This piece closes the top of a clockwork toy tank and carries its mock hot-rod engine. Positions are mm forward of the rear axle/above the floor.

It lies between walls 31 apart whose tops are at 67. Each wall has two slots, 6.3 long, 2.7 high and 3.4 deep, centred at 29/63.8 and 72/63.8. A rear panel ends at 10.5, the hull's top at 79; a plate in front rises to 62.4.

Below turn a wheel and coil spring, up to 21.9 in radius about 39/42.5, within 12.8 of the middle. Two gears of 13.5 radius turn about 13.8/51.1, from 12.8 to 15.3 either side.

Four pipes are glued into the engine's rear face at 41 by 2 mm plugs: 3 long at 3.4 off the middle and 3.9 above the deck, 2 long at 8.4 and 1.9. It bears a fingertip at most. Twenty a year.

The clockwork comes up almost to the deck, so headroom decides the section. The deck is 4.2 thick, from 62.6 to 66.8, and is hollowed from below where things turn. The hollow over wheel and spring has a radius of 22.9 and leaves 1.4 mm of deck. Those over the gears have 14.1 and leave 1.0, since the deck steps down 0.6 there. That is enough for a fingertip.

Four tenons, 6 × 2.4 and 3 long, go into the walls' slots. The walls then shut the cover in and it needs no screws.

The engine is two sloping banks in one piece with the deck, 6.3 high, with three shallow ports on each and wedges along the foot. The pipes' sockets are 2.2 across and 0.4 deeper than the plugs, which leaves room for glue.

It is printed in PLA, underside down, to keep the visible side clean. The hollows stand on supports, which break out downward where no one sees the marks.

The part in build123d (millimetres):

```python
"""Engine cover. The deck's top is Z = 0."""

import math
from build123d import *

SLIP = 0.2  # pushed on by hand
END = 0.2  # end play of the motor's wheels, at each end
LEAD = 0.4  # lead-in chamfer
PITCH = 15
LINK_D = 8.5
POCKETS = 12
PITCH_R = PITCH / 2 / math.sin(math.pi / POCKETS)
RUN_RISE = PITCH_R * math.cos(math.pi / POCKETS)
AXLE_Z = RUN_RISE + LINK_D / 2
INNER_X = 15.5
HULL_FRONT = 79  # at the top
DECK_Z = 66.8
TENON_YS = (29, 72)
TENON = (6, 3, 2.4)  # long, deep, thick
PANEL_FRONT = 10.5
DECK_STEP = (23.5, 0.6)  # behind this Y the deck lies so much lower
COVER_UNDER = 62.6
ENGINE_Y = (41, 73.5)
ENGINE_HALF = [(13.5, 0), (13.5, 1.2), (4.4, 6.3), (2.6, 6.3), (0, 4.3)]  # half section above the deck
PORT_D = 6.4
PORT_DEPTH = 1
PORT_X = 8.8
PORT_PITCH = 10.2
STUB = (2.2, 6, 1.6)  # wide, long, high
STUB_PITCH = 9.6
PIPE_SOCKET_D = 2.2  # the plugs are glued in
LARGE_PIPE = (3.4, 3.9)  # off centre, bend radius
SMALL_PIPE = (8.4, 1.9)
LARGE_PLUG_L = 3
SMALL_PLUG_L = 2  # its socket ends short of the first port
CENTRE_PLAY = 0.4
AXLE_GEAR = (2, 12, 0, 28, 19)
OUTPUT_GEAR = (2, 11, 0.15, 27, 17.6)
GREAT_WHEEL = (1.5, 27, -0.1, 43.8, 36.4)
PINION = (1.5, 8, 0.35, 15.8, 8.6)  # of the output shaft and of the compound gear
TIP_ROOM = 0.6  # between teeth and what stands still
GEAR_T = 2.5
GEAR_X = INNER_X - END - GEAR_T  # inner face of the two outer layers of gears
ARBOR_AT = (39, 42.5)
COIL_R = 22.3  # middle of the strip at the eye


def polar(radius, angle, origin=(0, 0)):
    return (origin[0] + radius * math.cos(math.radians(angle)), origin[1] + radius * math.sin(math.radians(angle)))


def bearing(origin, point):
    return math.degrees(math.atan2(point[1] - origin[1], point[0] - origin[0]))


def centres(driver, follower):
    return driver[0] * (driver[1] + follower[1]) / 2 + CENTRE_PLAY


def apex(left, right, from_left, from_right):
    """The corner of a triangle that lies above its base."""
    base = math.dist(left, right)
    rise = math.degrees(math.acos((from_left**2 + base**2 - from_right**2) / (2 * from_left * base)))
    return polar(from_left, bearing(left, right) + rise, left)


REAR_AT = (0, AXLE_Z)
OUTPUT_AT = apex(REAR_AT, ARBOR_AT, centres(AXLE_GEAR, OUTPUT_GEAR), centres(GREAT_WHEEL, PINION))
ON_BED = (Align.CENTER, Align.CENTER, Align.MIN)


def upward(face):
    return face if face.normal_at().Z > 0 else -face


def outline(*points):
    return upward(Face(Wire.make_polygon(points)))


under, rear = COVER_UNDER - DECK_Z, PANEL_FRONT + SLIP
step_y, step = DECK_STEP
(foot_x, foot_z), (ridge_x, ridge_z) = ENGINE_HALF[1:3]
middle = sum(ENGINE_Y) / 2
with BuildPart() as cover:
    with BuildSketch(Plane.YZ):
        add(outline((rear, under), (HULL_FRONT, under), (HULL_FRONT, -step), (HULL_FRONT - step, 0), (step_y + step, 0), (step_y, -step), (rear, -step)))
    extrude(amount=INNER_X, both=True)
    with Locations(*[(0, y, under) for y in TENON_YS]):  # tenons
        Box(2 * (INNER_X + TENON[1]), TENON[0], TENON[2], align=ON_BED)
    ends = cover.edges().group_by(Axis.X)
    chamfer(ends[0] + ends[-1], LEAD)
    with BuildSketch(Plane.XZ.offset(-ENGINE_Y[0])):  # two banks of a mock V engine
        add(outline(*ENGINE_HALF, *[(-x, z) for x, z in ENGINE_HALF[-2::-1]]))
    extrude(amount=ENGINE_Y[0] - ENGINE_Y[1])
    port_z = foot_z + (ridge_z - foot_z) * (foot_x - PORT_X) / (foot_x - ridge_x)
    for side in (-1, 1):
        with BuildSketch(Plane((side * PORT_X, middle, port_z), x_dir=(0, 1, 0), z_dir=(side * (ridge_z - foot_z), 0, foot_x - ridge_x))):
            with GridLocations(PORT_PITCH, 0, 3, 1):
                Circle(PORT_D / 2)
        extrude(amount=-PORT_DEPTH, taper=30, mode=Mode.SUBTRACT)
        with BuildSketch(Plane.YZ.offset(side * (foot_x - 0.5))):  # wedges along the foot of each bank
            with Locations((middle - STUB[1] / 2 - 1, 0)), GridLocations(STUB_PITCH, 0, 4, 1):
                add(outline((0, 0), (STUB[1], 0), (STUB[1], 0.3), (1.2, STUB[2]), (0, STUB[2])))
        extrude(amount=side * STUB[0])
    for (x, bend), plug_l in ((LARGE_PIPE, LARGE_PLUG_L), (SMALL_PIPE, SMALL_PLUG_L)):
        with BuildSketch(Plane.XZ.offset(-ENGINE_Y[0])):  # sockets for the pipes
            with Locations((-x, bend), (x, bend)):
                Circle(PIPE_SOCKET_D / 2)
        extrude(amount=-plug_l - LEAD, mode=Mode.SUBTRACT)
    with BuildSketch(Plane.YZ), Locations((ARBOR_AT[0], ARBOR_AT[1] - DECK_Z)):  # room for the great wheel and the spring
        Circle(COIL_R + TIP_ROOM)
    extrude(amount=GEAR_X, both=True, mode=Mode.SUBTRACT)
    with BuildSketch(Plane.YZ.offset(GEAR_X - TIP_ROOM), Plane.YZ.offset(-INNER_X)), Locations((OUTPUT_AT[0], OUTPUT_AT[1] - DECK_Z)):  # and for the output gears
        Circle(OUTPUT_GEAR[3] / 2 + TIP_ROOM)
    extrude(amount=INNER_X - GEAR_X + TIP_ROOM, mode=Mode.SUBTRACT)

result = cover.part
```
